- Lever that turns a cargo drone's aileron or elevator from a servo's pushrod.
- Datum: the surface's hinge axis; y aft along its underside, z square to that skin.
- The skin is flat, 0.8 mm plastic, 11.5 mm below the hinge, with webs behind it at y = 0 and y = 50 mm.
- Servo shaft: 80 mm ahead of the hinge, at the same height. Its arm is 22 mm and points down at neutral. The pushrod is 80 mm between centres.
- The pushrod ends in a ball link on an M3 screw and runs 5 mm to one side of the lever's middle plane.
- Servo: 2.5 N m continuous, 7 N m at peak. The surface needs about 5 N m at full throw for short spells.
- Travel: 25° up, 20° down; the servo may turn 60° each way.
- Rain, -20 to +60 °C.
- 240 a year, four per aircraft.

The servo's continuous torque is too small on equal levers, so the horn is longer than the arm. At 35 mm it multiplies torque by 1.6: 4 N m continuous and 11 at peak. For 25° up the servo turns about 45°, inside its limit.

The eye sits 1 mm ahead of the hinge, so the 80 mm rod leaves the servo's arm square to the skin at neutral.

The rod force peaks at 25° up, where the rod passes only 12 mm from the servo's shaft: 7 / 0.012 = 580 N. It acts 23 mm from the skin and tries to peel the foot off. With the rod 5 mm to one side, a 22 x 50 mm foot keeps the peak peel stress near 3 MPa if it is stiff, and its heel reaches the web at 50 mm. At 2 mm thick it would not be: 3 MPa on the 8 mm that overhangs the blade on the rod's side would bend it to about 140 MPa, and PETG fails near 50, or about 25 at +60 °C. At 5 mm it would still reach 23 MPa, so the foot is 6 mm thick, which brings this down to about 16 MPa.

The blade is a 10 mm thick triangle, 46 mm long at the foot and narrowing to the eye, so bending in its own plane stays under 7 MPa. The rod's offset also bends it sideways: at 25° up, 350 N of the force pulls away from the skin, and 5 mm to one side this would make about 28 MPa beside the hole of a 6 mm blade, under PETG's 50 when cool but over its 25 at +60 °C. The other 4 mm lie on the side away from the rod, which leaves the ball link its room. The force then acts 7 mm from the blade's own middle, and makes about 14 MPa. This gives the lever a hand: the model is for the left side, with the rod at x = -5 mm, and the right side's two are printed mirrored. A 4 mm hole takes a threaded insert for the M3 screw.

It is printed solid in PETG, with the foot's flat face left clean for bonding.

The part in build123d (millimetres):

```python
"""Horn for the left side; the right side's is its mirror image."""

import math
from typing import NamedTuple
from build123d import *

class Panel(NamedTuple):
    """A straight-tapered lifting surface: x along its span, y aft, z = 0 on its chord plane."""
    root: tuple  # x, leading edge, trailing edge, height above the chord, depth below it
    tip: tuple
    noses: tuple  # proportions of the four nose radii, above and below
    wedges: tuple  # slope of the flat run to the trailing edge, above and below


class Flap(NamedTuple):
    """A control surface along a panel's trailing edge."""
    panel: Panel
    middle: float  # x of its middle at the trailing edge
    length: float
    radius: float  # of its nose, about the hinge
    hinges: tuple  # from its middle
    link: float  # plane of the pushrod, from its middle
    horn: float  # from the hinge down to the pushrod's pivot


BOND = 0.1  # glue line
GAP = 0.5  # between a shell and what passes through it
CAMBERED = (14, 55, 170, 450)
FLAT = (10, 14, 30, 120)
INCIDENCE = 2
CHORD = 590
BOOM_X = 846
HANGER_BAY = 22
ROOT_X, TIP_X = BOOM_X - HANGER_BAY / 2, 2430
ROOT_SECTION, TIP_SECTION = (0, CHORD, 60, 18.5), (50, 492, 46, 13.6)
CENTRE = Panel((BOND - ROOT_X, *ROOT_SECTION), (ROOT_X - BOND, *ROOT_SECTION), (CAMBERED, FLAT), (10, INCIDENCE))
OUTER = CENTRE._replace(root=(ROOT_X + GAP, *ROOT_SECTION), tip=(TIP_X, *TIP_SECTION))
AILERON = Flap(OUTER, 1830, 1000, 11.5, (-440, 0, 440), 60, 35)
HORN_FOOT = 50
ARM = 22
LINK = 80
HORN_W = 6
HORN_BACK = 4  # thickens the blade on the side away from the rod, which runs at x = -5
FOOT_T = 6  # stiff enough to spread the peel
HIGH = (Align.CENTER, Align.CENTER, Align.MAX)


def horn_pivot(flap):
    """(y, z) of the pushrod's pivot on the horn, from the hinge."""
    return math.sqrt(LINK ** 2 - (flap.horn - ARM) ** 2) - LINK, -flap.horn


flap = AILERON
length = HORN_FOOT

seat, (y, z) = -flap.radius - BOND, horn_pivot(flap)
with BuildPart() as piece:
    with BuildSketch(Plane.YZ.offset(-HORN_W / 2)):
        Polygon((2, seat), (2, seat - FOOT_T), (y - 4, z + 3), (y + 3, z - 4), (length - 2, seat - FOOT_T), (length - 2, seat), align=None)
        with Locations((y, z)):
            Circle(5)
            Circle(4 / 2, mode=Mode.SUBTRACT)
    extrude(amount=HORN_W + HORN_BACK)
    with Locations((0, 2 + length / 2, seat)):
        Box(22, length, FOOT_T, align=HIGH)

result = piece.part
```
